Six a year are needed of the part that carries a 45 kg control pendant on the end of a vertical steel tube and limits its swing to 80° each way, so that the cable inside isn't wound up. The tube is 88.9 mm in diameter, and heights count up from its lower end; the pendant's collar turns round it with a 105 mm recess whose ceiling lies at 12 mm, above which its hole is 89.4 mm, and the recess is closed 0.5 mm below the tube's end. A 6 mm pin points radially inward from the collar at a height of 4 mm, its tip 45 mm from the axis, and an operator may push the pendant against the stop with 30 N·m.

The ring is both bearing and stop. Fixed to the tube with its underside at the tube's end, it is 12 mm high and meets the recess's ceiling. Its 104 mm outside diameter leaves 0.5 mm all round. The contact ring from 89.4 to 104 mm has 2,200 mm², so 45 kg presses with only 0.2 MPa and a plain sliding face will do.

A notch 7.5 mm high is milled into the underside. The pin reaches up to 7 mm, so it passes with 0.5 mm to spare, and 4.5 mm of unbroken ring remains above to carry the pendant.

The notch's ends lie parallel to the pin at 80°, 3 mm off the radial line, so the pin's side lands along them. There 30 N·m makes 30 / 0.0485 = 620 N on the 7 mm of pin that touches. A round pin meets a flat end along a line, so mild S235 yields there until it bears at about 3 × 235 = 700 MPa. That takes a strip 620 / (7 × 700) = 0.13 mm wide, a dent of less than 0.001 mm, which does no harm. S235 also welds to the tube. The rest is turned.

The bore is 89.05 mm, because the tube's own 88.9 mm would leave no play to slide the ring on. It is turned 0.1 to 0.2 mm over the tube as measured.

The weld needs a groove: the collar covers the joint above, the pin's tip passes 0.55 mm from the tube in the notch, and only 0.5 mm is free below. So the bore's lower edge has a 3 mm chamfer at 45°, which is filled outside the notch once the collar is on the tube, and ground flush with the underside and the notch's ends. The pin touches those ends at a height of 4 mm, 1 mm above the groove.

The part in OpenSCAD (millimetres):

```openscad
// Swivel ring.

$fn = 192;

HUB_W = 160;
TUBE_D = 88.9;
BORE_D = TUBE_D + 0.15;  // turned 0.1 to 0.2 over the tube as measured
WELD_GROOVE = 3;  // at 45 degrees, round the bore's lower edge; filled outside the notch, and ground flush
PENDANT_SWING = [-80, 80];
SWIVEL_PIN = [6, 30, 4.5];  // a pin keeps the cable from being wound up: diameter, length, height over the recess's closed end, which lies 0.5 below the ring
SWIVEL_NOTCH = 7.5;
RING_D = 104;
RING_H = 12;
eps = 0.01;

function mid(span) = (span[0] + span[1]) / 2;

function polar(radius, angle, about = [0, 0]) =
    about + radius * [cos(angle), sin(angle)];

// What a radial pin sweeps between two turns.
module stop_pin_room(d, turns) {
    start = polar(d / 2, turns[0] - 90);
    end = polar(d / 2, turns[1] + 90);
    polygon([
        start,
        polar(HUB_W, turns[0], start),
        polar(HUB_W, mid(turns)),
        polar(HUB_W, turns[1], end),
        end
    ]);
}

module ring() {
    difference() {
        cylinder(d = RING_D, h = RING_H);
        translate([0, 0, -eps])
            cylinder(d = BORE_D, h = RING_H + 2 * eps);
        translate([0, 0, -eps])
            cylinder(d1 = BORE_D + 2 * (WELD_GROOVE + eps), d2 = BORE_D - 2 * eps, h = WELD_GROOVE + 2 * eps);
        translate([0, 0, -eps])
            linear_extrude(height = SWIVEL_NOTCH + eps)
                stop_pin_room(SWIVEL_PIN[0], PENDANT_SWING);
    }
}

ring();
```
